- Cross member under the deck sheet of a steel pallet, 1,100 x 1,750 mm, that carries up to 1,000 kg.
- It fits between two side tubes, each 50 wide and 40 high, whose inner faces stand 1,000 mm apart.
- Positions: the pallet's middle, and 465 mm to either side of it. The middle one also rests on a spacer block; the outer two span freely.
- The 3 mm deck sheet lies on its top, level with the tops of the side tubes.
- Forks pass below, so nothing may hang under the side tubes.
- An outer member takes about a quarter of the load, 2.4 kN, at worst all at mid-span.
- 180 a year, used indoors.

The outer two positions decide the section, since they span a full metre without support. With 2.4 kN at mid-span the moment is 600 N m.

The height is capped at 40 mm by the sheet above and the forks below. A 50 x 40 x 2 box tube in S235 has a section modulus of about 4.2 cm³, which gives 143 MPa in that worst case and 71 MPa with the load spread out. The sag under a spread load is about 2 mm.

Using the full 40 mm makes top and bottom flush with the side tubes, so the sheet lies flat and the fork openings stay clear. The 50 mm width gives the sheet a broad seat.

Each piece is sawn square at 1,000 mm and butt welded at both ends. The middle one could be lighter, but one length and section for all three keeps sawing simple.

CAD program (CadQuery, mm):

```python
"""Pallet joist."""

import cadquery as cq

PALLET = (1100, 1750)
PALLET_HIGH = (50, 40, 2)
PALLET_SPAN = PALLET[0] - 2 * PALLET_HIGH[0]
length = PALLET_SPAN

w, h, wall = PALLET_HIGH
bore = (
    cq.Workplane("YZ")
    .rect(w - 2 * wall, h - 2 * wall)
    .extrude(length / 2, both=True)
    .edges("|X")
    .fillet(wall)
)
tube = (
    cq.Workplane("YZ")
    .rect(w, h)
    .extrude(length / 2, both=True)
    .edges("|X")
    .fillet(2 * wall)
    .cut(bore)
)

result = tube
```
